This plate is the body of the gun carriage on a wall-painting robot. Everything at the gun end is fixed to it, and it reverses at up to 0.67 m/s, so mass counts.

Datum: the guide rail's axis, midway between the ball carriages; x along the rail, y toward the wall.

- Ball carriages at x ±45, each with M5 threads at ±18, ±16 below the plate.
- Belt post, 90 × 50 mm, under (−55, 70). Four M5 screws pass down into it at ±32, ±20.
- Gun swivel, 70 mm square, on top at (55, 80). Four M5 screws come down at ±28 both ways.
- Hose-chain bracket: two M5 screws at x 70 and 90, y −50.
- Air valve: two M4 screws at x 6 and 34, y −42.
- End buffers, 20 mm in diameter, meet it at x ±100, y 0, with up to 800 N.
- 3 kg at the gun. Outdoors.
- 30 a year.

Five neighbours meet here, so the plate is little larger than their feet need: 200 mm along the rail, and from y −66 to +120 mm. The belt post and the swivel then lie fully on it, side by side.

I mill it from 10 mm 6061-T6. It weighs 1.0 kg; steel would weigh almost three times as much and load the drive at each reversal. The thickness is set by the threads. Swivel, bracket and valve screw into the plate from above, and 10 mm gives M5 two diameters in aluminium. It also gives the buffers a solid edge: a round 20 mm buffer covers about 190 mm² of it, and 800 N on that is 4.2 MPa.

Twelve 5.5 mm clearance holes serve the ball carriages and the belt post, whose threads lie below. Six M5 and two M4 threads serve the rest. All are made from one side in one clamping, which keeps their patterns true to each other. The clearance holes still let the plate turn about 0.2° on the ball carriages, so the swivel's zero is set with the gun square to the rail once those screws are drawn up. The corners have a 10 mm radius.

The model, in build123d:

```python
"""Carriage plate. x and y run from the brief's datum; z = 0 is the underside, which lies on the ball carriages."""

from build123d import *

VALVE_AT = (20, -42)
VALVE_HOLES = ((-14, 0), (14, 0))
BLOCK_HOLES = [(x, y) for x in (-18, 18) for y in (-16, 16)]
PULLEY_W = 31
COLLAR_H = 4.5
BOOM_W = 70
IDLER_PLATE_T = 15
BOOM_BELT_Y = BOOM_W / 2 + IDLER_PLATE_T + COLLAR_H + PULLEY_W / 2
JAW_HOLES = [(x, y) for x in (-32, 32) for y in (-20, 20)]
CARRIAGE_L, CARRIAGE_T, CARRIAGE_BLOCK_X, BELT_POST_X = 200, 10, 45, -55
SWIVEL_AT = (55, 80)
SWIVEL_BOLT = 28
CHAIN_POST_X = 80
PX = (1, 0, 0)
PY = (0, 1, 0)
UP = (0, 0, 1)
CLEAR = {3: 3.4, 4: 4.5, 5: 5.5, 6: 6.6, 8: 9, 10: 11, 12: 13, 16: 17.5}
ON_END = (Align.CENTER, Align.CENTER, Align.MIN)
CUT = Mode.SUBTRACT


def at(x=0, y=0, z=0, up=UP, along=None):
    """A place, with the piece's z axis along up."""
    return Location(Plane((x, y, z), x_dir=along or (PY if abs(up[0]) == 1 else PX), z_dir=up))


def rods(d, length, along, *starts, mode=Mode.ADD):
    with Locations(*(at(*p, along) for p in starts)):
        Cylinder(d / 2, length, align=ON_END, mode=mode)


def holes(d, depth, along, *starts):
    rods(d, depth, along, *starts, mode=CUT)


def square(half):
    return [(u, v) for u in (-half, half) for v in (-half, half)]


CHAIN_POST_SCREWS = [(CHAIN_POST_X + s * 10, -50) for s in (-1, 1)]

with BuildPart() as plate:
    with BuildSketch():
        with Locations((0, 27)):
            RectangleRounded(CARRIAGE_L, 186, 10)
    extrude(amount=CARRIAGE_T)
    holes(CLEAR[5], CARRIAGE_T, UP, *((s * CARRIAGE_BLOCK_X + x, y, 0) for s in (-1, 1) for x, y in BLOCK_HOLES), *((BELT_POST_X + x, BOOM_BELT_Y + y, 0) for x, y in JAW_HOLES))
    holes(5, CARRIAGE_T, UP, *((SWIVEL_AT[0] + x, SWIVEL_AT[1] + y, 0) for x, y in square(SWIVEL_BOLT)), *((x, y, 0) for x, y in CHAIN_POST_SCREWS))
    holes(4, CARRIAGE_T, UP, *((VALVE_AT[0] + x, VALVE_AT[1] + y, 0) for x, y in VALVE_HOLES))

result = plate.part
```
